Datum: x from the centre, y back from the robot's face, z up from the ground (mm).

- Job: load-carrying tub of a 500 g tracked robot; must clear 5 mm objects.
- Two servos, cases 40.5 x 20, enter from above. Case middles y = 29.5, z = 19. Ear screws M2.5 on 48 x 10 pull onto faces at x = ±26. Leads need 7 mm ahead of the cases.
- Idlers' axle: 8 mm hexagon at y = 67.5, z = 19. It mustn't turn; its clips sit at x = ±29.2.
- Hood: lower edge z = 29.5; M3 screws at x = ±21, z = 33, seats at y = 2.
- Deck: underside z = 31, cut away ahead of y = 9.3 between x = ±26.3 for the tub's front posts, rear wall y = 85, M3 screws at x = ±21, z = 26. An 8 mm boss enters at x = 0, z = 23. Six air slots 2 x 9, around x = ±12, z = 24.5.
- Regulator, 32 x 19 x 9, behind the servos.
- Load: 54 N forward on the axle at x = ±45.7, at one end or both.
- Ten a year.

Ten tubs a year with posts, seats and ramps suit filament printing. I use PETG, floor down, so the servo notches open upward and need no support.

The walls are 2.4 mm and the floor 2.6 mm, with its underside 6 mm above the ground. Each notch is 41 mm long for the 40.5 mm case and cuts the wall down to the floor. The screwed-on servo bridges it again. Posts 8.6 mm wide stand at both ends of each notch, because the wall alone can't hold a 5.5 mm deep insert hole.

A 1.6 mm bulkhead behind the servos ties the walls and carries the regulator. The nose wall is also only 1.6 mm, which leaves 7.6 mm for the servo leads.

Stubs lengthen the axle's hexagon seats to 5.4 mm. With one end loaded, the near seat takes 54 x 72 / 52.6 = 74 N, or 74 / (8 x 5.4) = 1.7 MPa. Each stub reaches down to floor level, so it prints from the bed. Nose and tail are ramped underneath to ride over small objects.

CAD program (CadQuery, mm):

```python
"""Chassis. The green tub. The servos drop into its side walls and, screwed in, brace them; the idlers' axle passes through two stubs."""

import math

import cadquery as cq

SIDES = (1, -1)  # left, right
PLAY, LEAD_IN = 0.3, 0.4  # between printed pieces, and at the mouths of their holes
M3_INSERT = 4
M3_DEPTH = 5.5
M25_INSERT, M25_DEPTH = 3.5, 5.5
BOSS_D = 8
BOSS_L = 7
BELT_T = 1.5
DRIVE_Y = 19.5
WHEELBASE = 48
SPROCKET_D = 35
AXLE_Z = SPROCKET_D / 2 + BELT_T
IDLER_Y = DRIVE_Y + WHEELBASE
BODY_Z0 = 29.5
BODY_L, WALL = 87, 2
BACK_Y = BODY_L - WALL
FACE_SCREW_X, FACE_SCREW_Z = 21, 33
CHASSIS_W, CHASSIS_Z0, NOSE_RISE, NOSE_RUN = 52, 6, 6, 8
CHASSIS_Z1, CHASSIS_WALL, FLOOR_T, POST_W, EAR_POST_Z, SERVO_PLAY = 31, 2.4, 2.6, 8.6, 28, 0.5
NOSE_WALL, BULKHEAD_T, TAIL_RAMP = 1.6, 1.6, 8  # the tail stays inside the tracks' sweep
CHASSIS_X, FLOOR_Z = CHASSIS_W / 2, CHASSIS_Z0 + FLOOR_T
REAR_SCREW_Z = 26
SERVO_L = 40.5
SERVO_AXIS = 10.25
SERVO_HOLES = 48
SERVO_ROW = 10
SERVO_MID = SERVO_L / 2 - SERVO_AXIS
SERVO_Y = DRIVE_Y + SERVO_MID
NOTCH_Y0, NOTCH_Y1 = (SERVO_Y + way * (SERVO_L + SERVO_PLAY) / 2 for way in (-1, 1))
EAR_HOLES = [(SERVO_Y + i * SERVO_HOLES / 2, AXLE_Z + j * SERVO_ROW / 2) for i in (-1, 1) for j in (-1, 1)]
AXLE_AF = 8
AXLE_PLAY = 0.2
STUB_D, STUB_X = 14, 29
VENT_W, VENT_PITCH = 2, 3.6
TAIL_VENT_X, TAIL_VENT_Z, TAIL_VENT_L, TAIL_VENTS = 12, 24.5, 9, 3
DOOR_SCREW_Z = 23


def across(y):
    """The plane at y, seen from the front: sketch in x and z, extrude toward the front."""
    return cq.Workplane("XZ", origin=(0, y, 0))


def span(plane, u0, u1, v0, v1):
    """A rectangle between two pairs of bounds, on the given workplane."""
    return plane.moveTo((u0 + u1) / 2, (v0 + v1) / 2).rect(abs(u1 - u0), abs(v1 - v0))


def tail_vents():
    """Upright slots through the chassis' tail, in line with those in the deck's rear wall."""
    centres = [
        (side * TAIL_VENT_X + (i - (TAIL_VENTS - 1) / 2) * VENT_PITCH, TAIL_VENT_Z)
        for side in SIDES
        for i in range(TAIL_VENTS)
    ]
    return across(BODY_L).pushPoints(centres).slot2D(TAIL_VENT_L, VENT_W, 90).extrude(WALL + CHASSIS_WALL)


inner_x, nose_z, post_z = CHASSIS_X - CHASSIS_WALL, BODY_Z0 - PLAY, FACE_SCREW_Z + BOSS_D / 2
nose = ((WALL, nose_z), (0, nose_z), (0, CHASSIS_Z0 + NOSE_RISE), (NOSE_RUN, CHASSIS_Z0))
tail = ((BACK_Y - TAIL_RAMP, CHASSIS_Z0), (BACK_Y, CHASSIS_Z0 + TAIL_RAMP), (BACK_Y, CHASSIS_Z1))
side_view = cq.Workplane("YZ")
left_wall = cq.Workplane("YZ", origin=(CHASSIS_X, 0, 0))

# side view, with a ramp under nose and tail
body = side_view.polyline([(WALL, CHASSIS_Z1), *nose, *tail]).close().extrude(CHASSIS_X, both=True)

# room inside; the thin nose leaves room for the servos' leads
back, ramp = BACK_Y - CHASSIS_WALL, TAIL_RAMP - FLOOR_T / 2
room = (
    side_view.polyline([
        (NOSE_WALL, CHASSIS_Z1), (NOSE_WALL, FLOOR_Z + NOSE_RISE), (NOTCH_Y0, FLOOR_Z),
        (back - ramp, FLOOR_Z), (back, FLOOR_Z + ramp), (back, CHASSIS_Z1),
    ])
    .close()
    .extrude(inner_x, both=True)
)
body = body.cut(room)

# posts: face screw and front ear; rear ear; rear screw
front_post = (
    left_wall.polyline([*nose, (NOTCH_Y0, CHASSIS_Z0), (NOTCH_Y0, post_z), (WALL, post_z)])
    .close()
    .extrude(-POST_W)
)
ear_post = span(left_wall, NOTCH_Y1, NOTCH_Y1 + BOSS_L, FLOOR_Z, EAR_POST_Z).extrude(-POST_W)
rear_post = left_wall.polyline([*tail, (BACK_Y - TAIL_RAMP, CHASSIS_Z1)]).close().extrude(-POST_W)

# stub for the axle
stub = (
    left_wall.moveTo(IDLER_Y, AXLE_Z)
    .circle(STUB_D / 2)
    .extrude(STUB_X - CHASSIS_X)
    .union(
        span(left_wall, IDLER_Y - STUB_D / 2, IDLER_Y + STUB_D / 2, CHASSIS_Z0, AXLE_Z)
        .extrude(STUB_X - CHASSIS_X)
    )
)
for piece in (front_post, ear_post, rear_post, stub):
    body = body.union(piece).union(piece.mirror("YZ"))

# bulkhead: ties the walls and carries the regulator
body = body.union(span(across(NOTCH_Y1), -CHASSIS_X, CHASSIS_X, FLOOR_Z, EAR_POST_Z).extrude(-BULKHEAD_T))

# servo notches
body = body.cut(span(side_view, NOTCH_Y0, NOTCH_Y1, FLOOR_Z, CHASSIS_Z1).extrude(CHASSIS_X, both=True))
lead_ins = (
    side_view.pushPoints([(NOTCH_Y0, post_z), (NOTCH_Y1, CHASSIS_Z1)])
    .polygon(4, 4 * LEAD_IN)
    .extrude(CHASSIS_X, both=True)
)
body = body.cut(lead_ins)

# the axle's seats keep it from turning
seats = (
    side_view.moveTo(IDLER_Y, AXLE_Z)
    .polygon(6, (AXLE_AF + AXLE_PLAY) / math.cos(math.pi / 6))
    .extrude(STUB_X, both=True)
)
body = body.cut(seats)
stub_ends = body.faces("<X or >X").vals()
body = body.newObject([edge for end in stub_ends for edge in end.innerWires()[0].Edges()]).chamfer(LEAD_IN)

# inserts for the servos' ears, left and right
ear_insert = (M25_INSERT, M25_INSERT + 2 * PLAY, 90, M25_DEPTH)
body = body.copyWorkplane(left_wall).pushPoints(EAR_HOLES).cskHole(*ear_insert)
body = (
    body.copyWorkplane(cq.Workplane("ZY", origin=(-CHASSIS_X, 0, 0)))
    .pushPoints([(z, y) for y, z in EAR_HOLES])
    .cskHole(*ear_insert)
)

# inserts for the face and rear screws
screw_insert = (M3_INSERT, M3_INSERT + 2 * PLAY, 90, M3_DEPTH)
body = (
    body.copyWorkplane(across(WALL))
    .pushPoints([(side * FACE_SCREW_X, FACE_SCREW_Z) for side in SIDES])
    .cskHole(*screw_insert)
)
body = (
    body.copyWorkplane(cq.Workplane("ZX", origin=(0, BACK_Y, 0)))
    .pushPoints([(REAR_SCREW_Z, side * FACE_SCREW_X) for side in SIDES])
    .cskHole(*screw_insert)
)

# takes the deck's door boss
door_d = BOSS_D + 2 * PLAY
door_slot = (
    across(BACK_Y)
    .moveTo(0, CHASSIS_Z1)
    .slot2D(2 * (CHASSIS_Z1 - DOOR_SCREW_Z) + door_d, door_d, 90)
    .extrude(CHASSIS_WALL)
)
body = body.cut(door_slot).cut(tail_vents())

result = body
```
